- The deck of a robot arm's turntable. Datum: turning axis and top face; x across, y to the rear, in mm.
- Spindle, from below: 30 pilot on the axis, 70 flange, four M4 screws on a 52 circle, on the x and y axes.
- Two shoulder brackets on top, at x 55 to 95 each side, y ±25: M5 screws at (±65, ±15), 4 mm dowels at (±89, ±18).
- Two strut feet on top: M4 screws at (±38.5, 49) and (±38.5, 65).
- Drive pinion's bush at (−6.5, −62.2): body 16, head 23 × 2.5, flush on top. A 37 gearmotor clamps it with four M3 screws from below, on a 31 circle about (−0.5, −58.7), at 0, 60, 120 and 300°.
- Idler bearing 13 × 5 at (0, 62.5), flush on top. Sensor hat: M3 screws at (0, 48) and (0, 77).
- Both pinions mesh with a fixed gear round the axis.
- Overturning moment: up to 115 N m, where the shoulder's drive is limited. Two a year.

Two pinions must keep their distance to one fixed gear, while the outline matters little. That splits the work: the blank is laser-cut from 6 mm 6061-T6, then the seats of spindle, bush and idler and the dowel holes are finished in one set-up.

Six millimetres holds the 5 mm idler bearing within the plate and gives the brackets' M5 × 16 screws, through a 10 mm foot and a 1 mm washer, six turns of thread, so brackets and feet need no nuts. The motor's screws pass through 3.4 mm holes.

The drive bush gets a 16 mm seat under a counterbore 2.5 mm deep, so its head lies flush and the gearmotor clamps it square. Dowel holes are 0.02 mm under size and grip their pins.

The outline is an octagon, 220 × 175 mm. It carries every foot with a margin, and its cut corners swing at 117 mm, where a rectangle's would swing at 141.

The part in build123d (millimetres):

```python
"""Turning plate. Its underside lies on z = 0, and the top face, the brief's datum, at z = 6."""

from math import cos, radians, sin
from build123d import *

LEAD = 0.5  # lead-in of bores and shafts
TIGHT, SNUG = 0.02, 0.01  # seats of bearings and dowels lie this far under size; those of small bearings in metal less
CLEAR = {3: 3.4, 4: 4.5, 5: 5.5, 6: 6.6}  # ISO 273 medium
B6906 = (30, 47, 9)
B686 = (6, 13, 5)
MOTOR_OFFSET = 7
MOTOR_PCD = 31
PLATE_T = 5
TABLE_Z = 77
TABLE_T = 6
MODULE = 1
GEAR_TEETH = 100
PINION_TEETH = 25
SENSOR_SCREW_Y = 14.5
CARRIER_D, CARRIER_HEAD = 16, (23, 2.5)  # seat and head of the drive pinion's bearing
CENTRES = MODULE * (GEAR_TEETH + PINION_TEETH) / 2
DRIVE_ANGLE, IDLER_ANGLE, MOTOR_CLOCK = -96, 90, 30
SLEEVE_PCD = 52
TABLE_W, TABLE_L, TABLE_END, TABLE_SIDE = 220, 175, 100, 80
DECK = TABLE_Z + TABLE_T
FOOT_SCREW_X = 65
SCREW_Y = 15
BRACKET_DOWEL = (89, 18)
STRUT_X = 22.5
STRUT_Y = 57
STRUT_FOOT_SCREW = (11, 8)
Z = Vector(0, 0, 1)
SIDES = (1, -1)


def polar(r, angle, about=(0, 0)):
    return about[0] + r * cos(radians(angle)), about[1] + r * sin(radians(angle))


def circle_of(pcd, count, start=0, about=(0, 0)):
    return [polar(pcd / 2, start + 360 * k / count, about) for k in range(count)]


def corners(a, b):
    return [(s * a, t * b) for s in SIDES for t in SIDES]


def point(frame, x, y, z):
    return (frame * Pos(x, y, z)).position


def aim(at, z_way, x_way=None):
    return Location(Plane(at, x_dir=x_way, z_dir=z_way))


DRIVE_AT, IDLER_AT = polar(CENTRES, DRIVE_ANGLE), polar(CENTRES, IDLER_ANGLE)
MOTOR_HOLES = circle_of(MOTOR_PCD, 6, 30, (MOTOR_OFFSET, 0))  # counted from the output shaft, which stands 7 off the circle's centre
BASE_MOTOR_SCREWS, WRIST_MOTOR_SCREWS = [[MOTOR_HOLES[k] for k in used] for used in ((0, 1, 4, 5), (0, 1, 4))]
BASE_MOTOR = Pos(*DRIVE_AT, DECK) * Rot(0, 0, MOTOR_CLOCK)


def boss(at, toward, d, length, mode=Mode.ADD):
    with Locations(aim(at, toward)):
        Cylinder(d / 2, length, align=(Align.CENTER, Align.CENTER, Align.MIN), mode=mode)


def span(size, middle=0):
    return middle - size / 2, middle + size / 2


def hole(at, toward, d, depth, lead=0, far=0):
    """A bore from at; lead chamfers its mouth and far its other end."""
    boss(at, toward, d, depth, Mode.SUBTRACT)
    for start, inward, size in ((Vector(at), toward, lead), (Vector(at) + toward * depth, -toward, far)):
        if size:
            with Locations(aim(start, inward)):
                Cone(d / 2 + size, d / 2, size, align=(Align.CENTER, Align.CENTER, Align.MIN), mode=Mode.SUBTRACT)


STRUT_FOOT_X = STRUT_X + PLATE_T
FOOT_SCREWS = [(x, STRUT_Y + y) for x, y in corners(STRUT_FOOT_X + STRUT_FOOT_SCREW[0], STRUT_FOOT_SCREW[1])]
SENSOR_SCREWS = [(IDLER_AT[0], y) for y in span(2 * SENSOR_SCREW_Y, IDLER_AT[1])]

with BuildPart() as part:
    with BuildSketch():
        half = [(TABLE_END / 2, -TABLE_L / 2), (TABLE_W / 2, -TABLE_SIDE / 2), (TABLE_W / 2, TABLE_SIDE / 2), (TABLE_END / 2, TABLE_L / 2)]
        Polygon(*half, *[(-x, -y) for x, y in half], align=None)
    extrude(amount=TABLE_T)
    for at, d in (((0, 0), B6906[0]), (IDLER_AT, B686[1] - SNUG)):
        hole((*at, TABLE_T), -Z, d, TABLE_T, LEAD)
    hole((*DRIVE_AT, TABLE_T), -Z, CARRIER_HEAD[0] + 0.2, CARRIER_HEAD[1])
    hole((*DRIVE_AT, TABLE_T - CARRIER_HEAD[1]), -Z, CARRIER_D, TABLE_T, 0.3)
    for at in corners(*BRACKET_DOWEL):
        hole((*at, TABLE_T), -Z, 4 - TIGHT, TABLE_T, 0.3)
    for thread, places in ((3, SENSOR_SCREWS), (4, circle_of(SLEEVE_PCD, 4) + FOOT_SCREWS), (5, corners(FOOT_SCREW_X, SCREW_Y))):
        for at in places:
            hole((*at, 0), Z, thread, TABLE_T)
    for at in BASE_MOTOR_SCREWS:
        hole(point(BASE_MOTOR, *at, -DECK), Z, CLEAR[3], TABLE_T)

result = part.part
```
